The soft face of an underwater acoustic transducer is easily cut when the instrument swings against a ship's side. A guard on pins is to take the knocks.

Requirements, with heights from the transducer's seat:
- The transducer is 104 mm across. Its face is at 60 mm, and a small nub in the middle reaches 63.
- Six titanium pins of 5 mm stand round it on a radius of 64 mm and end at 67. Their last 10 mm is knurled, and they are the only support.
- Sound must leave upward unhindered.
- The guard must touch neither the face nor the side of the transducer.
- It works in seawater down to 6,000 m and is used for many deployments.
- Production is ten a year.

Anything over the face would be in the way of the sound, so the guard is an open ring that stands a little proud. Its top is level with the pin ends at 67 mm, which is 7 above the face and 4 above the nub.

The bore of 112 leaves 4 mm all round the transducer. With an outside of 144 the section is 16 wide, and the pins sit in its middle with 5.5 mm of wall on each side. It is 12 thick, so the whole 10 mm knurl is buried.

I turn it from acetal tube in two chuckings. Acetal is tough, doesn't corrode and gives a little when struck. The six holes are reamed to 4.95 mm right through, for a press on the pins without glue. Its four rims have 1 mm chamfers, so ropes don't catch.

The model, in FreeCAD:

```python
"""Guard ring. z = 0 is its underside, 55 above the transducer's seat."""

import math
import FreeCAD as App
import Part
from FreeCAD import Vector

GUARD_D = 144
GUARD_BORE = 112
GUARD_T = 12
GUARD_PIN_R = 64
GUARD_PINS = 6
GUARD_HOLE = 4.95
GUARD_CHAMFER = 1


def polar(radius, angle):
    return radius * math.cos(math.radians(angle)), radius * math.sin(math.radians(angle))


def circle_of(radius, count, first=0):
    return [polar(radius, first + 360 * k / count) for k in range(count)]


GUARD_HOLES = circle_of(GUARD_PIN_R, GUARD_PINS)


def make_guard_ring():
    ring = Part.makeCylinder(GUARD_D / 2, GUARD_T).cut(Part.makeCylinder(GUARD_BORE / 2, GUARD_T))
    rims = [e for e in ring.Edges if isinstance(e.Curve, Part.Circle)]
    ring = ring.makeChamfer(GUARD_CHAMFER, rims)
    holes = [Part.makeCylinder(GUARD_HOLE / 2, GUARD_T, Vector(x, y, 0)) for x, y in GUARD_HOLES]
    return ring.cut(holes)


result = make_guard_ring()
Part.show(result)
```
